- Front ring of a plasma cleaner's vacuum chamber, on which the door seals. Oxygen plasma; no zinc or oil.
- Datum: chamber axis and sealing face, (x, z) from the front. The cabinet's front is 20 behind this face.
- Chamber walls: 316L, 200 square inside, 210 outside.
- Door: 296 x 245, right corners of radius 14. Its soft seal runs on a 216 square, pressed by 0.216² x 101,300 = 4.7 kN.
- Hinge bar, 30 wide at x -165, floats 1.0 on two 16 pins at z ±40, in bushes 18 across and 15 long. Springs push it off at z ±76.5; M6 screws at z ±108 stop it from behind.
- Magnet 20 x 6 with M4 screw at (134, 0), flush; M8 x 1 sensor at (128, 80).
- Door rest under the lower edge: M4 at x 79 and 115, 8 behind the face.
- 200 a year.

Door, hinge bar, magnet and sensor must all agree with one sealing face, so I mill them into one plate of 316L, which welds to the chamber walls and sheds no zinc.

- **Outline:** 328 x 245, to back both the door and the hinge bar.
- **Thickness:** 18 leaves 2 to the cabinet. It takes the 15 long bushes with a 3 shoulder behind them, and a blind M4 thread under the magnet.
- **Opening:** 200 square. A rebate behind it, 210.4 square and 2 deep, places the walls with 0.2 of play, so their inner faces line up with the opening.
- **Seal land:** smooth and unbroken. The nearest pocket, for the magnet, starts 123.5 from the axis, and the seal's middle runs at 108. Holes that go right through therefore cannot leak into the chamber.
- **Hinge bar:** 16.5 holes behind the bushes clear the pins, and 7 holes pass the stop screws, whose heads land on the rear face.

CAD program (OpenSCAD, mm):

```openscad
// Chamber flange, seen from the front. The sealing face lies on z = 0, and z points to the viewer; the brief's height z is y here.

$fn = 96;
eps = 0.01;

// Evenly spaced places about a middle.
function row(count, pitch, middle = 0) =
    [for (k = [0 : count - 1]) middle + (k - (count - 1) / 2) * pitch];

PITCH = [[3, 0.5], [4, 0.7], [5, 0.8], [6, 1], [8, 1.25], [10, 1.5]];
REST_TAP = [4, 9];
CATCH_TAP = [4, 14];
CH_SIZE = 200;
CH_WALL = 5;
CH_R = 9;
CH_OUT = CH_SIZE + 2 * CH_WALL;
FLANGE_T = 18;
REBATE = 2;
REBATE_SIZE = CH_OUT + 0.4;
SENSOR_AT = [128, 80];
SENSOR_D = 8;
DOOR_W = 296;
DOOR_H = 245;
DOOR_R = 14;
BAR_W = 30;
BAR_GAP = 2;
HINGE_X = -(DOOR_W + BAR_GAP) / 2;
BAR_X = HINGE_X - (BAR_GAP + BAR_W) / 2;
BAR_BOLTS = row(2, 216);
BAR_HOLE = 7;
BAR_PINS = row(2, 80);  // the two guides stand so close that a warm flange does not bind them
BAR_BUSH = [18, 16, 15];
BAR_PIN_HOLE = 16.5;
NOTCH_X = 97;
REST_TAIL = 16;
REST_SCREWS = 36;
CATCH_AT = [134, 0];
CATCH_POCKET = 21;
MAGNET_T = 6;

// Cylinders from z0 to z1.
module disc(d, z0, z1, spots = [[0, 0]]) {
    for (p = spots)
        translate([p[0], p[1], z0])
            cylinder(d = d, h = z1 - z0);
}

// A block w x h from z0 to z1, with corners of radius r.
module block(w, h, z0, z1, r) {
    translate([0, 0, z0])
        linear_extrude(z1 - z0)
            offset(r = r)
                square([w - 2 * r, h - 2 * r], center = true);
}

// Blind tapped holes down from z = 0; the core hole goes two pitches deeper.
module tapped(tap, spots) {
    m = tap[0];
    deep = tap[1];
    pitch = lookup(m, PITCH);
    disc(m, -deep, eps, spots);
    disc(m - pitch, -deep - 2 * pitch, eps, spots);
}

// From left to the door's right edge, whose corners are round.
module door_outline(left) {
    hull() {
        translate([left, -DOOR_H / 2])
            square([DOOR_W / 2 - DOOR_R - left, DOOR_H]);
        for (side = [-1, 1])
            translate([DOOR_W / 2 - DOOR_R, side * (DOOR_H / 2 - DOOR_R)])
                circle(r = DOOR_R);
    }
}

guides = [for (y = BAR_PINS) [BAR_X, y]];

difference() {
    translate([0, 0, -FLANGE_T])
        linear_extrude(FLANGE_T)
            door_outline(BAR_X - BAR_W / 2);

    block(CH_SIZE, CH_SIZE, -FLANGE_T - eps, eps, CH_R);
    block(REBATE_SIZE, REBATE_SIZE, -FLANGE_T - eps, REBATE - FLANGE_T, CH_R + CH_WALL);
    disc(BAR_PIN_HOLE, -FLANGE_T - eps, eps, guides);
    disc(BAR_BUSH[0], -BAR_BUSH[2], eps, guides);
    disc(BAR_HOLE, -FLANGE_T - eps, eps, [for (y = BAR_BOLTS) [BAR_X, y]]);
    disc(CATCH_POCKET, -MAGNET_T, eps, [CATCH_AT]);
    tapped(CATCH_TAP, [CATCH_AT]);
    disc(SENSOR_D, -FLANGE_T - eps, eps, [SENSOR_AT]);  // M8 x 1
    translate([NOTCH_X, -DOOR_H / 2, -REST_TAIL / 2])
        rotate([90, 0, 0])
            tapped(REST_TAP, [for (x = row(2, REST_SCREWS)) [x, 0]]);
}
```
